Background: the head of a pet hair roller stores hair under a sprung lid. The lid also covers a wheel at each end.

Datum: the drum's axis, at mid-length; "up" is away from the cloth.
- Hinge axis 30.5 mm forward and 2 mm up. Two snap knuckles, each 25 mm long, centred 66 mm either side, take 3.2 mm pins.
- The head's roof lies 30.5 mm up; its front wall's outer face is 28 mm forward. The roof's window for hair is 152 mm wide and runs from 19 mm forward to 15 mm rearward. From 18 mm rearward the roof steps up to a shoulder, which is 32 mm up at the step, rounds down rearward at a radius of 19 mm and reaches 87.7 mm either side.
- Wheels: 43 mm diameter, axis 1.9 mm up; their mountings reach 94.1 mm either side.
- Latch: a nose whose underside is 28.7 mm up and whose tip is 34.1 mm rearward. It springs back about 2 mm, and works in a slot 11.8 mm wide, whose floor is 26.5 mm up and which opens forward into the window.
- A spring lifts the lid with 19 N mm; its weight may take 9 N mm of that.
- It must open at least 90 degrees, stop by itself, and latch when pushed shut.
- Rinsed and dropped in use; 300,000 a year.

Light weight matters because a small spring lifts the lid, so it is an ABS shell of 1.7 mm. Its ends lie 96.5 mm out, which leaves at least 0.5 mm beside the wheel mountings, and are bevelled at 42 degrees.

The hinge pins are moulded in. Windows above and below them let the two mould halves meet round each pin, so a straight pull is enough. The skirt stands 5.7 mm ahead of the hinge; its lower corner swings round to the head's front wall and stops the lid at 99 degrees.

At the rear a tongue 10.6 mm wide enters the slot. Its ledge is 28.5 mm up and reaches 1.4 mm under the nose, with 0.2 mm of gap. The ledge's underside is ramped, so that closing pushes the nose aside. Three thin ribs stiffen the tongue where the latch pulls on it.

The model, in FreeCAD:

```python
"""Lid. The origin is on the drum's axis, at mid-length; y points forward and z toward the cloth, so up is -z."""

import FreeCAD as App
import Part
from FreeCAD import Vector
from math import radians, sin, tan

WALL = 2
RIB = 1.4
PLAY = 0.3
DRAFT = 1
RIB_DRAFT = 0.5
HIGH, DEEP, FAR = 20, -45, 150  # beyond the head
FRONT_Y = 30.5
REAR_Y = -31
TOP_Z, FRONT_R, REAR_R = -33, 26, 19
DOME_INSET = 2.5
STEP_Y = -18
WINDOW_Y = (-15, 19)
CHEEK_OUT = 87.7
RIB_TIP = 1
LID_HALF, LID_WALL, LID_CORNER, LID_RIM, BEVEL_X, BEVEL_ANGLE = 96.5, 1.7, 10, -0.3, 87.8, 42  # the bevels run straight to the rim
CAP_RIM = [(29, LID_RIM), (15, 8), (10, 8), (6, 13), (-6, 13), (-10, 8)]  # y, z of the end caps' edge
HINGE_Y = 30.5
HINGE_Z = -2
HINGE_X = 66
HINGE_L = 25
HINGE_R = 1.6
SKIRT_Y = 36.2
HINGE_WINDOW_Z = -16
HINGE_WALL = 1.2
SEAM_Z = TOP_Z + REAR_R
TONGUE_END = (-32, -31.6)
TONGUE_HALF = 5.3
LEDGE_Y = -35.5
LEDGE_Z = -28.5
LEDGE_HALF = 3.2


def lean(height, angle=DRAFT):
    return height * tan(radians(angle))


def wall_y(z):
    """The inside of the head's front wall."""
    return FRONT_Y - DOME_INSET - WALL + lean(z - HINGE_Z)


def polygon(points):
    return Part.Face(Part.makePolygon(points + points[:1]))


def side_view(*points):
    return polygon([Vector(0, y, z) for y, z in points])


def rounded(*corners):
    """A closed wire in the side view; each corner is y, z and its radius."""
    points = [Vector(0, y, z) for y, z, _ in corners]
    count = len(points)
    bends = []
    for i, corner in enumerate(points):
        radius = corners[i][2]
        back = (points[i - 1] - corner).normalize()
        ahead = (points[(i + 1) % count] - corner).normalize()
        half = back.getAngle(ahead) / 2
        reach = radius / tan(half)
        middle = corner + (back + ahead).normalize() * (radius / sin(half) - radius)
        bends.append((corner + back * reach, middle, corner + ahead * reach))
    edges = []
    for i, (start, middle, end) in enumerate(bends):
        if corners[i][2]:
            edges.append(Part.Arc(start, middle, end).toShape())
        edges.append(Part.LineSegment(end, bends[(i + 1) % count][0]).toShape())
    return Part.Wire(edges)


def band(y0, y1, z0=DEEP, z1=HIGH, draft=0):
    """A rectangle in the side view; with draft it narrows toward z1."""
    step = lean(abs(z1 - z0), draft)
    return side_view((y0, z0), (y1, z0), (y1 - step, z1), (y0 + step, z1))


def bar(view, half, x=0):
    """A side view drawn out to half its length each way."""
    return view.translated(Vector(x - half, 0, 0)).extrude(Vector(2 * half, 0, 0))


def plate(view, half, level, grows=0, x=0):
    """The same with draft: half holds at that level, and grows toward +z (1) or -z (-1), or is widest there (0)."""
    levels = (DEEP - 1, HIGH + 1) if grows else (DEEP - 1, level, HIGH + 1)
    edge = [(half + lean(grows * (z - level) or -abs(z - level), RIB_DRAFT), z) for z in levels]
    outline = edge + [(-u, z) for u, z in edge[::-1]]
    sides = polygon([Vector(x + u, -FAR, z) for u, z in outline]).extrude(Vector(0, 2 * FAR, 0))
    return bar(view, half + 1, x).common(sides)


def mirrored(solid):
    return solid.mirror(Vector(0, 0, 0), Vector(1, 0, 0))


def both_ends(solid):
    return solid.fuse(mirrored(solid))


def loaf(inset, bevel=0):
    """The head's side view, set in all round by inset, and at the top and rear by bevel."""
    front, rear, top = FRONT_Y - inset, REAR_Y + inset + bevel, TOP_Z + inset + bevel
    return rounded(
        (front + lean(HIGH - HINGE_Z), HIGH, 0),
        (rear - lean(HIGH - SEAM_Z), HIGH, 0),
        (rear + lean(SEAM_Z - top), top, REAR_R - inset - bevel),
        (front - lean(HINGE_Z - top), top, FRONT_R - inset - bevel),
    )


def lid_plan(inset):
    """The lid's outline along the pull, with draft."""
    half = LID_HALF - inset + lean(HIGH)
    front = SKIRT_Y - inset + lean(HIGH)
    radius = LID_CORNER - inset
    x, y = half - radius, front - radius  # the axis of the rounded corner
    step = lean(HIGH - DEEP)
    middle = bar(side_view((-FAR, DEEP), (-FAR, HIGH), (front, HIGH), (front - step, DEEP)), x)
    outline = [(half, HIGH), (half - step, DEEP), (step - half, DEEP), (-half, HIGH)]
    sides = polygon([Vector(u, -FAR, z) for u, z in outline]).extrude(Vector(0, y + FAR, 0))
    corner = Part.makeCone(radius - step, radius, HIGH - DEEP, Vector(x, y, DEEP), Vector(0, 0, 1), 90)
    return middle.multiFuse([sides, corner, mirrored(corner)]).removeSplitter()


def lid_dome(inset):
    """The lid's shell with its bevelled ends; with inset, the room in it."""
    start, run = BEVEL_X - lean(inset, BEVEL_ANGLE / 2), 10
    sections = [
        loaf(inset).translated(Vector(start, 0, 0)),
        loaf(inset, lean(run, BEVEL_ANGLE)).translated(Vector(start + run, 0, 0)),
    ]
    end = Part.makeLoft(sections, True, True)
    dome = (
        bar(Part.Face(loaf(inset)), start)
        .fuse(end)
        .fuse(mirrored(end))
        .common(lid_plan(inset))
        .removeSplitter()
    )
    edges = [
        e
        for e in dome.Edges
        if min(abs(v.X) for v in e.Vertexes) > LID_HALF - inset - 1
        and e.CenterOfMass.y < 0
        and e.CenterOfMass.z < HIGH - 1
    ]
    return dome.makeFillet(6 - inset, edges)


def lid_trough(inset):
    """The channel along the hinge, which is open to the cloth."""
    radius = SKIRT_Y - HINGE_Y + PLAY - inset
    floor = HINGE_Z - radius
    inner = FRONT_Y if inset else SKIRT_Y - LID_CORNER - 4
    view = rounded(
        (inner - lean(1), floor, 0),
        (HINGE_Y + radius, floor, radius),
        (HINGE_Y + radius, HIGH, 0),
        (inner - lean(HIGH - floor + 1), HIGH, 0),
    )
    return bar(Part.Face(view), FAR).common(lid_plan(inset))


def lid_rear():
    """Where the body's shoulder shows between the end caps."""
    return plate(band(DEEP, STEP_Y + 0.5), CHEEK_OUT + 2 * PLAY, 0, 1)


def over_pins():
    """The windows through which the cavity forms the hinge pins."""
    half = HINGE_L / 2 + PLAY
    inner = band(HINGE_Y - HINGE_R - 0.1, SKIRT_Y - HINGE_WALL, HINGE_Z, DEEP, -DRAFT)
    outer = band(HINGE_Y, SKIRT_Y, HINGE_Z - 3, DEEP)
    return both_ends(plate(inner, half, HINGE_Z, -1, HINGE_X).fuse(plate(outer, half, HINGE_Z, -1, HINGE_X)))


def under_pins():
    half = HINGE_L / 2 + PLAY
    inner = band(wall_y(0), HINGE_Y - HINGE_R - 0.1, HINGE_WINDOW_Z)
    outer = band(wall_y(0), SKIRT_Y - HINGE_WALL, HINGE_Z)
    return both_ends(plate(inner, half, HINGE_Z, 1, HINGE_X).fuse(plate(outer, half, HINGE_Z, 1, HINGE_X)))


def lid_rim():
    """What lies beyond the lid's edge."""
    rim = rounded(
        (FAR, LID_RIM, 0),
        (FAR, FAR, 0),
        (-FAR, FAR, 0),
        (-FAR, CAP_RIM[-1][1], 0),
        *[(y, z, 4) for y, z in CAP_RIM[::-1]],
    )
    return Part.Face(rim)


def make_lid():
    """Covers bin and wheels; hinged at the front, latched by its tongue at the neck."""
    gap, (end_y, end_z), sill = HINGE_L / 2 + PLAY, TONGUE_END, LEDGE_Z + WALL
    tongue = side_view((STEP_Y + 4, TOP_Z + 0.1), (end_y, end_z), (end_y - 0.1, sill), (end_y + WALL - 0.1, sill), (end_y + WALL, end_z + LID_WALL), (STEP_Y + 4, TOP_Z + LID_WALL))
    ledge = side_view((end_y + 1, LEDGE_Z), (LEDGE_Y, LEDGE_Z), (LEDGE_Y, LEDGE_Z + 0.7), (LEDGE_Y + 1.3, sill), (end_y + 1, sill))
    relief = side_view((FRONT_Y - DOME_INSET, HINGE_Z), (FRONT_Y, HINGE_Z + DOME_INSET), (FRONT_Y - DOME_INSET, HINGE_Z + DOME_INSET))  # clears the front wall as it swings
    pin_half = gap + RIB / 2
    pin = Part.makeCylinder(HINGE_R, 2 * pin_half, Vector(HINGE_X - pin_half, HINGE_Y, HINGE_Z), Vector(1, 0, 0))
    hinge_blocks = both_ends(plate(band(0, FAR), gap + RIB, HINGE_Z, -1, HINGE_X))

    lid = (
        lid_dome(0)
        .fuse(lid_trough(0))
        .removeSplitter()
        .cut(lid_dome(LID_WALL))
        .cut(lid_rear())
        .cut(lid_trough(LID_WALL).cut(hinge_blocks))
        .cut(over_pins())
        .cut(under_pins())
        .cut(bar(lid_rim(), FAR))
        .cut(bar(relief, CHEEK_OUT + 2 * PLAY))
        .fuse(both_ends(pin))
        .fuse(plate(tongue, TONGUE_HALF, sill))
        .fuse(bar(ledge, LEDGE_HALF))
    )
    for k in (-1, 0, 1):
        stiffener = side_view((end_y + 1, end_z + 1), (end_y + 1, sill), (WINDOW_Y[0], sill), (WINDOW_Y[1] / 2, TOP_Z + LID_WALL), (STEP_Y + 4, TOP_Z + 1))
        lid = lid.fuse(plate(stiffener, RIB_TIP / 2, sill, -1, k * (TONGUE_HALF - RIB_TIP)))
    return lid.removeSplitter()


result = make_lid()
Part.show(result)
```
